- Carries a robot hand's whole thumb and rocks it through 36°.
- Datum: on the rocking axis, which is x; y toward the hand's back, z toward the fingers.
- Supports at x = -14.5 and 19.1 hold 2.99 mm pins, which run in bronze bushes, 4 mm outside and 9.6 mm long.
- The thumb's steel fork lies along x, 12.4 mm wide in z, with its back at y = -6.6 and a step at y = -7.9 below x = 4.5. It has M1.6 threads in the step at x = 1.5, z = ±3.6, and in its sides at x = 7.5, y = -17.4.
- A drive link, 4.4 mm wide, pushes a 2 mm pin at x = 13.5, y = 11.5, z = 0, with up to 459 N along z.
- A rod magnet for the angle sensor sits close to the axis.
- Thumb load: 24 N at up to 130 mm from the axis.
- Quantity: 200 a year.

The thumb asks 24 N × 130 mm = 3.1 N m about the axis, and twists the rocker as well. I make it one milled piece of 7075: at 200 a year no casting tool pays, and a joint between arm and saddle would only add play.

Two bosses, each 10 mm long, hold the bushes as far apart as the supports allow, about 24 mm between centres, so that play tilts the thumb least. Both seats are bored in line.

The saddle is a plate 2.3 mm thick behind the fork, thickened to 3.6 mm at the fork's step. Two 1.6 mm lips reach round the fork's sides. Screws from behind and through the lips hold it in two directions, so the thumb can't prise it off.

The arm to the drive's pin is 7 mm wide with a 4.6 mm notch for the link. Its two 1.2 mm ears take 459 / (2 × 1.2 × 2) = 96 MPa.

The part in CadQuery (millimetres):

```python
"""Thumb rocker. Holds the thumb's swing fork by its back, and rocks between the frame's legs, which are its supports. The rocking axis lies at y = 0.5, z = 34."""

import cadquery as cq

FORK_HALF = 6.2
FORK_BACK = 9.4
PIN_D = 2
BUSH_D = 4
PRESS = 0.02
PIN_SEAT = PIN_D - PRESS
TONGUE_HALF = 3.5
NOTCH_HALF = 2.3
MAGNET_D = 1.5
SEAT_Y, SEAT_TOP, SEAT_X, SEAT_Z, DEEP_HEAD = 8.1, -20.5, 3.6, -23.5, 11.4  # the fork's step, its two threads and their screws' heads, from the fork's hinge
HOOK_PLAY = 0.05
SCREW_HOLE = 1.7
SINK_D = 3.3
SHELL_SCREW_X = 7.4
SHELL_SCREW_Y = -1.4
SHELL_SCREW_Z = -17.5
HINGE_Y = -15.5
THUMB_X = 25
THUMB_Z = 34
ROCKER_Y, ROCKER_R, ROCKER_ARM, ROCKER_MAGNET = 0.5, 3.2, 11.5, (3.1, -1.6)
LIP_START, LIP_FRONT, LIP_T = 4.6, -19.6, 1.6  # the rocker's lips are screwed to both sides of the swing fork
FRAME_FRONT = -3
LEFT_LEG = (-18.5, -14.5)
RIGHT_LEG = (19.1, 23.1)
MOUNT_HALF = 5.6

TRUNNION_FLANGE = (11, 0.8)
KNUCKLE_BACK = FRAME_FRONT - HINGE_Y - TRUNNION_FLANGE[1]
ROTATION_X, LIP_OUT = RIGHT_LEG[0] - MOUNT_HALF, FORK_HALF + HOOK_PLAY + LIP_T
ROCKER_ENDS, ROCKER_STEP = (LEFT_LEG[1] + 0.45, RIGHT_LEG[0] - 0.45), THUMB_X + SEAT_TOP - 0.05
ROCKER_PIN, ROCKER_MAGNET_AT = (ROCKER_Y + ROCKER_ARM, THUMB_Z), (ROCKER_Y + ROCKER_MAGNET[0], THUMB_Z + ROCKER_MAGNET[1])


def block(x0, x1, y0, y1, half):
    """A block from x0 to x1 and y0 to y1, half as high to each side of the thumb's middle."""
    return cq.Workplane("XY", origin=(x0, y0, THUMB_Z)).box(x1 - x0, y1 - y0, 2 * half, centered=(False, False, True))


(left, right), (y, z), face = ROCKER_ENDS, ROCKER_PIN, HINGE_Y + KNUCKLE_BACK
gap = FORK_HALF + HOOK_PLAY
fork_back = HINGE_Y + FORK_BACK

# The lips, with their rounded inner corners and slanted ends
lips = [(face, FORK_HALF), (face - LIP_T, gap + LIP_T), (LIP_FRONT, gap + LIP_T), (LIP_FRONT, gap + 0.3), (LIP_FRONT + 0.3, gap), (fork_back, gap)]
rocker = (
    cq.Workplane("YZ", origin=(LIP_START, 0, THUMB_Z))
    .polyline([(u, s * v) for s in (1, -1) for u, v in lips[::s]])
    .close()
    .extrude(right - LIP_START)
    .edges("|X")
    .filter(lambda e: abs(e.Center().y - fork_back) < 0.01)
    .fillet(1.6)
)
rocker = rocker.cut(
    cq.Workplane("XY", origin=(0, 0, THUMB_Z))
    .polyline([(LIP_START + 5, LIP_FRONT - 1), (right + 1, LIP_FRONT - 1), (right + 1, -9.5)])
    .close()
    .extrude(9, both=True)
)

# The back, its step and the two bearing blocks
rocker = (
    rocker
    .union(block(left, right, fork_back, face, FORK_HALF))
    .union(block(left, ROCKER_STEP, HINGE_Y + SEAT_Y, face, FORK_HALF))
    .union(block(left, left + 10, face, ROCKER_Y + ROCKER_R, ROCKER_R))
    .union(block(right - 10, right, face, ROCKER_Y + ROCKER_R + 1.5, ROCKER_R))
)

# The tongue and its notch
tongue = (
    cq.Workplane("YZ", origin=(ROTATION_X - TONGUE_HALF, 0, 0))
    .polyline([(ROCKER_Y + ROCKER_R, THUMB_Z - ROCKER_R), (y + 2, z - 1.95), (y + 2, z + 1.95), (ROCKER_Y + ROCKER_R, THUMB_Z + ROCKER_R)])
    .close()
    .extrude(2 * TONGUE_HALF)
    .edges("|X and >Y")
    .fillet(2)
)
notch = block(ROTATION_X - NOTCH_HALF, ROTATION_X + NOTCH_HALF, y - 5.4, y + 5, 5).edges("|Z").fillet(1.6)
rocker = rocker.union(tongue).cut(notch)

# The bush's and the pin's reamed holes, and the magnet's
rocker = (
    rocker
    .copyWorkplane(cq.Workplane("YZ", origin=(right, 0, 0)))
    .pushPoints([(ROCKER_Y, THUMB_Z)])
    .cskHole(BUSH_D, BUSH_D + 2 * 0.2, 90)
    .copyWorkplane(cq.Workplane("YZ", origin=(ROTATION_X + TONGUE_HALF, 0, 0)))
    .pushPoints([ROCKER_PIN])
    .cskHole(PIN_SEAT, PIN_SEAT + 2 * 0.15, 90)
    .copyWorkplane(cq.Workplane("YZ", origin=(right, 0, 0)))
    .pushPoints([ROCKER_MAGNET_AT])
    .hole(MAGNET_D + 0.05, 10)
)

# The countersunk M1.6 screws, through the lips and through the back
for s in (-1, 1):
    lip_side = cq.Plane((THUMB_X + SHELL_SCREW_Z, HINGE_Y + SHELL_SCREW_Y, THUMB_Z + s * LIP_OUT), (1, 0, 0), (0, 0, s))
    rocker = (
        rocker
        .copyWorkplane(cq.Workplane(lip_side))
        .pushPoints([(0, 0)])
        .cskHole(SCREW_HOLE, SINK_D + 2 * (LIP_OUT - SHELL_SCREW_X), 90, LIP_T)
    )
rocker = (
    rocker
    .copyWorkplane(cq.Workplane("ZX", origin=(THUMB_X + SEAT_Z, face, THUMB_Z)))
    .pushPoints([(-SEAT_X, 0), (SEAT_X, 0)])
    .cskHole(SCREW_HOLE, SINK_D + 2 * (KNUCKLE_BACK - DEEP_HEAD), 90)
)

result = rocker
```
